Closes the rod end of a 6 bar air cylinder on a clamp that should stay light. Datum: the tube's end face.

- Tube: 63.5 mm bore, 70 mm outside. The piston stops 6.7 mm inside it.
- Four 8 mm tie rods on a 55.6 mm square.
- A 20 mm cushion sleeve enters up to 17.3 mm beyond the datum, through a bought 20 × 28 × 7 mm lip seal.
- A rod gland, 27.95 mm in diameter with its own O-ring, enters 12 mm from the far face.
- Cushion needle: M6×0.75, head 7.9 mm and 7 mm long, tip tapering from 3.5 to 1.5 mm. It throttles the trapped air on its way to the port.
- G3/8 air connection from any of four sides.
- A probe that watches the sleeve, on two M5 screws 35 mm apart.
- 2,000 a year.

Square 6061 bar suits this cap: four flat sides for ports, little weight, and no tooling. It is sawn, turned for the bores and milled for the rest. At 76.2 mm square there is 6 mm of wall outside each tie rod hole.

A pilot 63.4 mm across and 6 mm long centres the tube and carries its O-ring. The cushion seal snaps into a groove 2.5 mm behind the pilot's face. The 24 mm mouth lets the seal be folded in, and a 21 mm throat backs it against the pressure. Behind lies a 26 mm gallery, open to the gland's 28 mm seat.

Each side has a G3/8 port 16 mm from the tube, with an 8 mm way into the gallery; unused ones are plugged. A 2.5 mm hole from the pilot's face leads trapped air to the needle, and a 3 mm seat bore carries it on into one of those ways. The M5 holes flank the port on one side.

CAD program (build123d, mm):

```python
"""Front cap. The tube's end face is at x = 0; the finished body lies toward -x and the pilot toward +x."""

import functools
import math
from build123d import *

EDGE = 0.5
POINT = 140  # drill points
CAP = 76.2
CAP_T = 40
BORE = 63.5
TIE_SQUARE = 55.6
TIE_CLEAR = 8.5
PILOT_D, PILOT_L = 63.4, 6
RING_GROOVE, PILOT_GROOVE_D, PILOT_GROOVE_AT = 2.65, 60.3, 2  # for O-rings of 2 mm cord
GALLERY_D, GALLERY_DEEP = 26, 33
CUSHION_GROOVE_D = 28
CUSHION_GROOVE_W = 7
CUSHION_LIP = 2.5
CUSHION_MOUTH, THROAT_D, THROAT_L = 24, 21, 3  # the bores before and behind a cushioning seal 20 x 28 x 7
THROAT_END = CUSHION_LIP + CUSHION_GROOVE_W + THROAT_L - PILOT_L
PORT_AT = 16
PORT_D = 16.66
PORT_DRILL = 15
PORT_TAP, PORT_DEEP, PORT_WAY = 12.5, 15.5, 8
PROBE_SPAN, PROBE_SCREW = 35, 5
NEEDLE_Y = 17.5
NEEDLE_HEAD = 8
NEEDLE_THREAD = 6
NEEDLE_DRILL = 5.2
NEEDLE_SEAT = 3
NEEDLE_BORE, NEEDLE_TAP, NEEDLE_DEEP, BYPASS_D, BYPASS_Z = 9, 18, 24, 2.5, 16.5
GLAND_D = 28
GLAND_TAIL = 12
TAP_DRILL = {4: 3.3, 5: 4.2, 6: 5, 8: 6.8, 10: 8.5, 12: 10.8}
PROBE_TAP, PROBE_DRILL = 10, 13


def section(points, axis="X"):
    """The half section of a round piece through points (along the axis, diameter)."""
    with BuildSketch(Plane.XY if axis == "X" else Plane.ZX) as half:
        Polygon(*[(along, d / 2) for along, d in points], align=None)
    return half.sketch


def hole(*steps, mouth=EDGE):
    """A drilled hole down from z = 0 in steps (diameter, depth), with a chamfered mouth and the drill's point."""
    d, depth = steps[-1]
    points, top = [(0, 0), (0, steps[0][0] + 2 * mouth)], mouth
    for step_d, step_depth in steps:
        points += [(-top, step_d), (-step_depth, step_d)]
        top = step_depth
    points.append((-depth - d / 2 / math.tan(math.radians(POINT / 2)), 0))
    with BuildPart() as form:
        revolve(section(list(dict.fromkeys(points)), "Z"), Axis.Z)
    return form.part


def tapped(size, thread, drill):
    return hole((size, thread), (TAP_DRILL[size], drill))


def groove(start, width, root, mouth):
    return section([(start, root), (start + width, root), (start + width, mouth), (start, mouth)])


def cap_outline():
    """The cap's square, with the tie rod holes."""
    with BuildSketch(Plane.YZ) as outline:
        Rectangle(CAP, CAP)
        chamfer(outline.vertices(), EDGE)
        with GridLocations(TIE_SQUARE, TIE_SQUARE, 2, 2):
            Circle(TIE_CLEAR / 2, mode=Mode.SUBTRACT)
    return outline.sketch


SIDES = [(0, 1), (-1, 0), (0, -1), (1, 0)]  # top, near, bottom and far, as (y, z)


def cap_side(x, y, z):
    return Plane((x, y * CAP / 2, z * CAP / 2), x_dir=(1, 0, 0), z_dir=(0, y, z))


@functools.cache
def cap_body():
    """The cap without its gland seat, before it is mirrored: the tube seats at x = 0 and the body lies toward +x."""
    with BuildPart() as cap:
        extrude(cap_outline(), amount=CAP_T)
        # pilot with its O-ring groove
        revolve(section([(0, 0), (0, PILOT_D), (EDGE - PILOT_L, PILOT_D), (-PILOT_L, PILOT_D - 2 * EDGE), (-PILOT_L, 0)]), Axis.X)
        revolve(groove(-PILOT_GROOVE_AT - RING_GROOVE, RING_GROOVE, PILOT_GROOVE_D, BORE), Axis.X, mode=Mode.SUBTRACT)
        # mouth, cushion ring groove, the throat that backs the ring, and the gallery
        lip, floor = CUSHION_LIP - PILOT_L, GALLERY_DEEP - PILOT_L
        revolve(section([(-PILOT_L, 0), (-PILOT_L, CUSHION_MOUTH + 2 * EDGE), (EDGE - PILOT_L, CUSHION_MOUTH), (lip, CUSHION_MOUTH), (lip, THROAT_D),
                         (THROAT_END, THROAT_D), (THROAT_END, GALLERY_D), (floor, GALLERY_D), (floor, 0)]), Axis.X, mode=Mode.SUBTRACT)
        revolve(groove(lip, CUSHION_GROOVE_W, 0, CUSHION_GROOVE_D), Axis.X, mode=Mode.SUBTRACT)
        # a G3/8 port on each side
        with Locations([cap_side(PORT_AT, *side) for side in SIDES]):
            add(hole((PORT_D, PORT_TAP), (PORT_DRILL, PORT_DEEP), mouth=0.8), mode=Mode.SUBTRACT)
            add(hole((PORT_WAY, (CAP - GALLERY_D) / 2 + 2)), mode=Mode.SUBTRACT)
        # screw holes for a proximity probe
        with Locations([Pos(0, 0, side * PROBE_SPAN / 2) * cap_side(PORT_AT, -1, 0).location for side in (-1, 1)]):
            add(tapped(PROBE_SCREW, PROBE_TAP, PROBE_DRILL), mode=Mode.SUBTRACT)
        # cushion bypass: from the pilot's face past the needle into the supply port
        with Locations((PORT_AT, NEEDLE_Y, CAP / 2)):
            add(hole((NEEDLE_HEAD, NEEDLE_BORE), (NEEDLE_THREAD, NEEDLE_TAP), (NEEDLE_DRILL, NEEDLE_DEEP)), mode=Mode.SUBTRACT)
            add(hole((NEEDLE_SEAT, CAP / 2 - 1)), mode=Mode.SUBTRACT)
        with Locations(Plane((-PILOT_L, NEEDLE_Y, BYPASS_Z), z_dir=(-1, 0, 0))):
            add(hole((BYPASS_D, PILOT_L + PORT_AT), mouth=0), mode=Mode.SUBTRACT)
    return cap.part


seat = CAP_T - GLAND_TAIL - EDGE
with BuildPart() as cap:
    add(cap_body())
    # the gallery runs through to the gland's seat
    revolve(section([(THROAT_END, 0), (THROAT_END, GALLERY_D), (seat, GALLERY_D), (seat, GLAND_D), (CAP_T - EDGE, GLAND_D),
                     (CAP_T, GLAND_D + 2 * EDGE), (CAP_T, 0)]), Axis.X, mode=Mode.SUBTRACT)
    mirror(about=Plane.YZ, mode=Mode.REPLACE)

result = cap.part
```
